In each pole of a 125 A changeover switch two of these bars connect a pair of fixed blades, one bar on each face, and share the current; 24,000 are needed a year. From the bar's centre, the blades' tongues begin at y ±9.5 mm, and a 3 mm pin through the centre carries a spring that clamps the pair together with 31 N, also during a 5 kA fault. A slider moves the bars 14 mm along x, on and off the blades; the housing wall comes within 5.3 mm of the centre in x, and steel arc plates stand at y ±20 mm, from which the bars must keep 3 mm of air.

Half of 125 A flows through each bar, so I stamp it from ETP copper, 3.04 mm thick, and silver plate it for the sliding contact. It is 34 mm long. That keeps 3 mm of air to the arc plates and covers 7.5 mm of each tongue.

Over most of its length the bar is 7 mm wide: 62.5 A / 21.3 mm² = 2.9 A/mm². The pin's 3.2 mm hole would leave only 11.6 mm² of that, or 5.4 A/mm². The middle therefore swells to 9.4 mm, which gives 18.8 mm² and 3.3 A/mm², and still clears the housing wall by 0.6 mm.

The spring bends the bar most at the hole. Even if only the tips touched, 15.5 N x 17 mm / 9.5 mm³ = 28 MPa, which is low for copper.

Because the two bars carry parallel currents, a fault pulls them together and tightens their grip. Corners are rounded to 1.5 mm.

The model, in CadQuery:

```python
"""Contact bridge."""

import cadquery as cq

BRIDGE = (7, 34)
BRIDGE_BELLY = 9.4
BRIDGE_GAUGE = 3.04
BRIDGE_PIN_D = 3


def bridge_outline():
    """The belly makes up for the copper that the pin's hole takes."""
    quarter = [(BRIDGE_BELLY / 2, 2), (BRIDGE[0] / 2, 5), (BRIDGE[0] / 2, BRIDGE[1] / 2)]
    half = quarter + [(-x, y) for x, y in quarter[::-1]]
    return cq.Workplane("XY").polyline(half + [(-x, -y) for x, y in half]).close()


bridge = (
    bridge_outline()
    .extrude(BRIDGE_GAUGE)
    .edges("|Z")
    .fillet(1.5)
    .faces(">Z")
    .workplane(origin=(0, 0, BRIDGE_GAUGE))
    .hole(BRIDGE_PIN_D + 0.2)
)

result = bridge
```
